Each drone propeller has two folding blades held between a hub below and a strap above. This is the strap.

- The blades pivot on M6 bolts, 39 mm either side of the rotor's axis.
- At 4,400 rpm each blade pulls outward with 2.3 kN. Hub and strap share it equally.
- Under the strap, at each pivot, stand an 8 mm steel bush and a 16 mm disc spring that pushes up with 145 N.
- A 12 mm washer lies on top under each bolt's head.
- Keep it light: it spins with the rotor, in spray.
- 2,000 a year are needed.

The strap is a tie. Half of each blade's pull, 1.15 kN, meets the same pull from the other side, so it needs a straight band of strong metal and nothing tall. I cut it by laser from 3 mm 7075-T6 sheet and anodise it.

The band is 15 mm wide. Two slots, 19 x 4.5 mm, lighten it and leave 10.5 x 3 = 31.5 mm², which gives 37 MPa. The ends widen to 22 mm, so the whole 16 mm spring has a flat face to push on. Beside the 6.2 mm bolt hole that leaves 47 mm². The bolt presses on the hole's side with 1,150 / (6 x 3) = 64 MPa.

Fillets of 6 mm lead the band into the ends and into the round middle, so no sharp corner lies in the path of the pull. The middle has a 7 mm hole.

The part in OpenSCAD (millimetres):

```openscad
// Prop strap.

$fn = 96;

HUB_W = 22;
PIVOT_R = 39;
STRAP_T = 3;
STRAP_W = 15;
STRAP_SLOT_X = 18;
STRAP_SLOT_L = 19;
STRAP_SLOT_W = 4.5;
STRAP_HOLE = 7;
PIVOT_HOLE_R = 3.1;
FILLET_R = 6;

module slot(l, w) {
    hull()
        for (x = [-1, 1] * (l - w) / 2)
            translate([x, 0]) circle(d = w);
}

module outline() {
    // fillets where the strap's edges meet the round bosses
    offset(r = -FILLET_R) offset(delta = FILLET_R) {
        square([2 * PIVOT_R, STRAP_W], center = true);
        circle(HUB_W / 2 - 1);
        for (x = [PIVOT_R, -PIVOT_R])
            translate([x, 0]) circle(HUB_W / 2);
    }
}

module strap() {
    linear_extrude(STRAP_T)
        difference() {
            outline();
            for (x = [STRAP_SLOT_X, -STRAP_SLOT_X])
                translate([x, 0]) slot(STRAP_SLOT_L, STRAP_SLOT_W);
            circle(STRAP_HOLE / 2);
            for (x = [PIVOT_R, -PIVOT_R])
                translate([x, 0]) circle(PIVOT_HOLE_R);
        }
}

strap();
```
